- Needed: 20,000 a year of a part that places 14 magnets evenly in a motor's rotor while they are bonded, and stays in.
- Datum: the flat ceiling inside the rotor, looking down from it.
- The rotor's bore is 26 mm, and the steel ring that carries the magnets continues it from 1 mm below the ceiling.
- Magnets: arcs of 20°, 1.6 mm thick and 6 mm high, at a pitch of 360/14°. Their upper ends must lie 1.5 mm below the ceiling, their inner faces at a radius of 11.4 mm.
- The fixed stator inside has a radius of 11 mm.
- Neighbouring magnets pull at each other until the adhesive sets.
- Speed up to 7,000 rpm.

Two things have to be set: the magnets' height and their spacing. A ring 1.5 mm high lies against the ceiling, and the magnets butt on it. Fourteen fingers hang 3 mm down from the ring between them, half the magnets' height, which is enough to space them and leaves the lower half open for adhesive.

The gap between two magnets is 5.7°. The fingers fill 5.3° of it at their roots, which leaves 0.1 mm of play at the bore. The ring is 25.9 mm outside, so it slips into the 26 mm bore, and 23.2 mm inside, which keeps it 0.6 mm off the stator, further than the magnets themselves.

Fourteen thin fingers at this number call for a mould. Glass-filled nylon keeps them stiff against the magnets' pull, and it is not magnetic. A flat 0.5 mm deep on the rim takes the gate, so its stub can't touch the bore. Upright walls up to 4.5 mm high would drag in the mould if they had no draft, so all of them, the flat too, lean by 0.5°, thinning toward the fingers' tips. That takes 0.03 mm off each side of a finger at its tip and leaves 0.15 mm of play there. The 25.9 and 23.2 mm hold at the ceiling; down to the tips each of these two walls draws back by 0.04 mm, away from the rotor's bore and from the stator.

The model, in build123d:

```python
"""Magnet cage. Lies against the rotor's ceiling; the magnets butt on its ring, and its fingers space them. A flat keeps the gate's stub off the steel ring.
Z = 0 is the face on which the magnets butt, 1.5 mm below the ceiling, and z points up to the ceiling. BELL_CEILING, STATOR_Z and MAGNET_TOP are heights above the motor's foot."""

import math
from build123d import *

BELL_CEILING = 13
STATOR_Z = 6
STATOR_H = 5
RING_BORE = 26
MAGNETS = 14
MAGNET_H = 6
MAGNET_ARC = 20
CAGE_BORE, CAGE_FINGER_H, CAGE_PLAY, CAGE_FLAT_X = 23.2, 3, 0.1, 12.45
MAGNET_TOP = STATOR_Z + (STATOR_H + MAGNET_H) / 2
DRAFT = 0.5  # degrees by which the upright walls lean, thinning toward the fingers' tips


def lean(height):
    """How far an upright wall leans over that height."""
    return height * math.tan(math.radians(DRAFT))


outer, gap = RING_BORE - CAGE_PLAY, 360 / MAGNETS - MAGNET_ARC - math.degrees(CAGE_PLAY / (RING_BORE / 2))
top, half = BELL_CEILING - MAGNET_TOP, math.radians(360 / MAGNETS - gap) / 2
inset = lean(top + CAGE_FINGER_H)
with BuildPart() as room:  # for one magnet, between two fingers
    for z in (0, -CAGE_FINGER_H):
        (x0, y0), (x1, y1) = ((x, x * math.tan(half) + lean(-z) / math.cos(half)) for x in (CAGE_BORE / 2 - 1, outer / 2 + 1))
        with BuildSketch(Plane.XY.offset(z)):
            Polygon((x0, -y0), (x1, -y1), (x1, y1), (x0, y0), align=None)
    loft()
with BuildPart() as cage:
    with BuildSketch(Plane.XZ):
        Polygon((CAGE_BORE / 2 + inset, -CAGE_FINGER_H), (outer / 2 - inset, -CAGE_FINGER_H), (outer / 2, top), (CAGE_BORE / 2, top), align=None)
    revolve(axis=Axis.Z)
    with PolarLocations(0, MAGNETS, MAGNET_ARC / 2):
        add(room.part, mode=Mode.SUBTRACT)
    split(bisect_by=Plane((CAGE_FLAT_X, 0, top), z_dir=(1, 0, -lean(1))), keep=Keep.BOTTOM)

result = cage.part
```
